- Datum: middle of this tray's front hinge line, which lies in the food face; y rearward, z up, deck open.
- Job: swing a loose food plate from flat to upright, 90°, to form one wall round a sushi roll, and carry the roof's hinge.
- Hinges: y 0 and y 22, each end, in bushes 6 outside. Neighbours' ends begin at x ±127.5.
- Plate: underside z -9, y 0.3 to 21.7; needs a 6.1 hole at (0, 11), 3 mm pins at (±90, 11) and clips in 4.5 holes at (±117.75, 11).
- Two lugs, 4 thick with a tenon 6 long, at x ±53.45, y 8, bear on the underside at z -11.5. With the tray upright, a link pushes each lug's pin, at y 13, z -19.5, with 73 N almost straight along +y, so the lugs don't hold the middle against the roll.
- The roll presses 90 N along the plate.
- Free room below: behind y 15, within x ±120, down to z -27, save that the lugs' eyes and links reach back to y 18 at x ±51 to ±64.
- Wet, washed daily; 200 a year.

The roll pushes this tray in the middle, and it is hinged only at its ends, 250 mm apart. A flat strip 21 mm wide and 2.5 mm thick has a second moment of 27 mm⁴ and would bow 5 x 90 x 250³ / (384 x 193,000 x 27) = 3.5 mm. The roll would come out thick in the middle.

So the rear edge is turned down into a flange 16 mm deep, which raises the second moment about 65 times. It fits the free room, and 2.5 mm reliefs at its ends keep that bend apart from the end bends.

The piece is 2.5 mm stainless 304, laser-cut and bent. Its ends stand at x 124 to 126.5, 1 mm inside the neighbours. The 6 mm hinge holes are cut after bending, so both ends line up.

The lugs' tenons go into slots with 0.3 mm of play, for welding.

CAD program (CadQuery, mm):

```python
"""Middle carrier."""

import cadquery as cq

LIGHT = 1.5  # clips, end brackets
THIN = 2.5  # carriers, closing links
LUG_T = 4
PITCH = 22
PLATE_T = 9
TONGUE_X = 114
PLATE_SHIFT = 3
PLATE_PIN_X = 90
PLATE_PIN_HOLE = 2.98
PIP_HOLE = 6.1
LAYER_GAP, END_PLAY = 1, 0.2
OUTER_X = 131
MIDDLE_X = OUTER_X - THIN - LAYER_GAP
INNER_X = MIDDLE_X - THIN - LAYER_GAP
FLOOR_Z = -PLATE_T - THIN  # underside, from the food face
FLOOR_GAP = 0.5
FLANGE_H, FLANGE_RELIEF = 16, 2.5  # the outer long edge of each moving carrier is turned down against the roll's push
MIDDLE_FLANGE_X = INNER_X - THIN - FLANGE_RELIEF  # runs out to the bends of the ends
EAR_R = 5.5
JOURNAL_HOLE = 6
CLIP_X = TONGUE_X + PLATE_SHIFT
CLIP_HOLE = 4.5
SLOT_PLAY = 0.3  # a lug's tenon in its slot
NARROW_CLIP_Y = PITCH / 2
CRANK_X = 46
CRANK_T = 10
LUG_TENON = 6
MIDDLE_LUG_Y = 8
LUG_FLOAT = 0.75  # each way, of a link on its lug's pin, for the side play of deck and shaft

LUG_FACE = CRANK_X + CRANK_T - (LUG_FLOAT - END_PLAY)
LUG_MIDDLE = LUG_FACE - LUG_T / 2
SIDES = (1, -1)


def both(x, y):
    return [(side * x, y) for side in SIDES]


front, rear = FLOOR_GAP, PITCH - FLOOR_GAP

# floor with both ends bent up
inside = (
    cq.Workplane("XY", origin=(0, front, FLOOR_Z + THIN))
    .box(2 * INNER_X, rear - front, PLATE_T, centered=(True, False, False))
    .edges("|Y and <Z")
    .fillet(THIN)
)
body = (
    cq.Workplane("XY", origin=(0, front, FLOOR_Z))
    .box(2 * (INNER_X + THIN), rear - front, -FLOOR_Z, centered=(True, False, False))
    .edges("|Y and <Z")
    .fillet(2 * THIN)
    .cut(inside)
)

# ears for the hinges
ear = (
    cq.Workplane("YZ", origin=(INNER_X, 0, 0))
    .center(PITCH / 2, 0)
    .slot2D(PITCH + 2 * EAR_R, 2 * EAR_R)
    .extrude(THIN)
)
body = body.union(ear).union(ear.mirror("YZ"))

# the notch that the flange stands in
notch = (
    cq.Workplane("XY", origin=(0, rear, FLOOR_Z))
    .rect(2 * (MIDDLE_FLANGE_X + FLANGE_RELIEF), 4 * THIN)
    .extrude(-FLOOR_Z)
    .edges("|Z")
    .fillet(LIGHT)
)

# flange, its upper leg lying in the floor
flange = (
    cq.Workplane("YZ")
    .polyline([
        (rear - 4 * THIN, -PLATE_T),
        (rear, -PLATE_T),
        (rear, -PLATE_T - FLANGE_H),
        (rear - THIN, -PLATE_T - FLANGE_H),
        (rear - THIN, FLOOR_Z),
        (rear - 4 * THIN, FLOOR_Z),
    ])
    .close()
    .extrude(MIDDLE_FLANGE_X, both=True)
    .edges("|X and >Y and >Z")
    .fillet(2 * THIN)
    .edges(cq.selectors.NearestToPointSelector((0, rear - THIN, FLOOR_Z)))
    .fillet(THIN)
)
body = body.cut(notch).union(flange)

# slots for the lugs
lug_slots = (
    cq.Workplane("XY", origin=(0, 0, FLOOR_Z))
    .pushPoints(both(LUG_MIDDLE, MIDDLE_LUG_Y))
    .rect(LUG_T + SLOT_PLAY, LUG_TENON + SLOT_PLAY)
    .extrude(THIN)
)
body = body.cut(lug_slots)

journals = (
    cq.Workplane("YZ")
    .pushPoints([(0, 0), (PITCH, 0)])
    .circle(JOURNAL_HOLE / 2)
    .extrude(OUTER_X, both=True)
)
body = body.cut(journals)

# holes for the plate's pip and pins, and the clips
for points, d in [
    ([(0, NARROW_CLIP_Y)], PIP_HOLE),
    (both(PLATE_PIN_X, NARROW_CLIP_Y), PLATE_PIN_HOLE),
    (both(CLIP_X + LIGHT / 2, NARROW_CLIP_Y), CLIP_HOLE),
]:
    holes = cq.Workplane("XY", origin=(0, 0, FLOOR_Z)).pushPoints(points).circle(d / 2).extrude(THIN)
    body = body.cut(holes)

result = body
```
